One end of a sealed instrument bottle needs a cap that carries its connectors and the shelf inside. It works at 30 bar in sea water; we build 100 a year.

Datum: the tube's end face, on its axis, z outward, y up. The tube's bore is 120 and its collar 136 across, with six M4 threads at 64 radius, the first on x. Seal on the bore with 3.53 O-ring cord.

- Two 7/16-20 bulkhead connectors at (±34, 8), with 19 mm stems and 5 mm nuts inside. Each is turned to aim its lead before tightening.
- Two 7/16-20 vent plugs at (0, 28) and (0, −30), 9 mm stems.
- Two shelf brackets on the inner face at z −2, M4 screws at (±18, −30).

The cap must come off after months at sea without levers.

It is a round plug under pressure, so I turn it from 6061-T6, drill it, and hard anodise it against the sea.

The floor is 12 thick over a 109 recess: 1.24 × 3 × (54.5/12)² = 77 MPa, about double beside a port, which the alloy carries. A connector's 19 mm stem still has 7 left for its nut. Outside the 112 boss the rim thins to 5, since there it rests on the collar.

The spigot is 119.9, with two grooves 4.4 wide whose floors lie 2.8 from the bore, so one ring backs up the other. The connectors stand in plain 11.3 holes and can be aimed; only the vent plugs get threads. The bracket threads are blind, so they add no leak path.

Three M4 threads in the rim, between the six clearance holes, take jacking screws that push on the collar and lift the cap straight off.

CAD program (CadQuery, mm):

```python
"""Bottle cap."""

import cadquery as cq

SIDES = (1, -1)  # +x, -x
PITCHES = {3: 0.5, 4: 0.7, 5: 0.8, 6: 1, 8: 1.25, 10: 1, 11.11: 1.27}
CLEAR = {3: 3.4, 4: 4.5, 5: 5.5, 6: 6.6, 8: 8.2, 11.11: 11.3}
UNF = 11.11  # 7/16-20 UNF connector port
HOUSING_BORE = 120
COLLAR_D = 136
CAP_FLANGE, CAP_RIM, CAP_BOSS_D, CAP_RECESS_D = 10, 5, 112, 109
CAP_FLOOR = -2
CAP_SCREW_R = 64
GLAND_W, GLAND_DEPTH = 4.4, 2.8  # for 3.53 cord
CAP_GLANDS = (-5, -12.5)
CAP_OUT = [(118.5, -20), (HOUSING_BORE - 0.1, -18), (HOUSING_BORE - 0.1, 0), (COLLAR_D, 0), (COLLAR_D, CAP_RIM - 0.4), (COLLAR_D - 0.8, CAP_RIM),
           (CAP_BOSS_D, CAP_RIM), (CAP_BOSS_D - 2, CAP_FLANGE)]
CAP_IN = [(CAP_RECESS_D + 1, -20), (CAP_RECESS_D, -19.5), (CAP_RECESS_D, CAP_FLOOR), (0, CAP_FLOOR), (0, CAP_FLANGE)]
BOTTLE_PORTS = [(-34, 8), (34, 8), (0, 28), (0, -30)]
BRACKET_X = 18
BRACKET_HOLE_Z = -30


def turned(points):
    """Solid of revolution about Z from an outline of (diameter, z)."""
    return cq.Workplane("XZ").polyline([(d / 2, z) for d, z in points]).close().revolve(360, (0, 0, 0), (0, 1, 0))


def tapped(size, length):
    """A tapped blind hole with its drill point, going up from the origin."""
    d = round(size - PITCHES[size] + 0.02, 1)
    depth = length + 2 * PITCHES[size]
    return turned([(0, 0), (size, 0), (size, length), (d, length), (d, depth), (0, depth + 0.3 * d)])


cap = turned(CAP_OUT + CAP_IN[::-1])

for z in CAP_GLANDS:
    cap = cap.cut(
        cq.Workplane("XY", origin=(0, 0, z - GLAND_W / 2))
        .circle(COLLAR_D / 2)
        .circle(HOUSING_BORE / 2 - GLAND_DEPTH)
        .extrude(GLAND_W)
    )

rim = cq.Workplane("XY", origin=(0, 0, CAP_RIM))
top = cq.Workplane("XY", origin=(0, 0, CAP_FLANGE))

cap = (
    cap.copyWorkplane(rim)
    .polarArray(CAP_SCREW_R, 0, 360, 6)
    .hole(CLEAR[4], CAP_RIM + 2)
    # three M4 screws lift the cap off
    .copyWorkplane(rim)
    .polarArray(CAP_SCREW_R, 30, 360, 3)
    .hole(4, CAP_RIM + 1.5)
    # Connectors stand in plain holes, so that each is aimed before its nut is tightened; vent plugs are screwed in.
    .copyWorkplane(top)
    .pushPoints(BOTTLE_PORTS[:2])
    .hole(CLEAR[UNF], 15)
    .copyWorkplane(top)
    .pushPoints(BOTTLE_PORTS[2:])
    .hole(UNF, 15)
)

bracket_hole = tapped(4, 7.3)
for s in SIDES:
    cap = cap.cut(bracket_hole.translate((s * BRACKET_X, BRACKET_HOLE_Z, CAP_FLOOR)))

result = cap
```
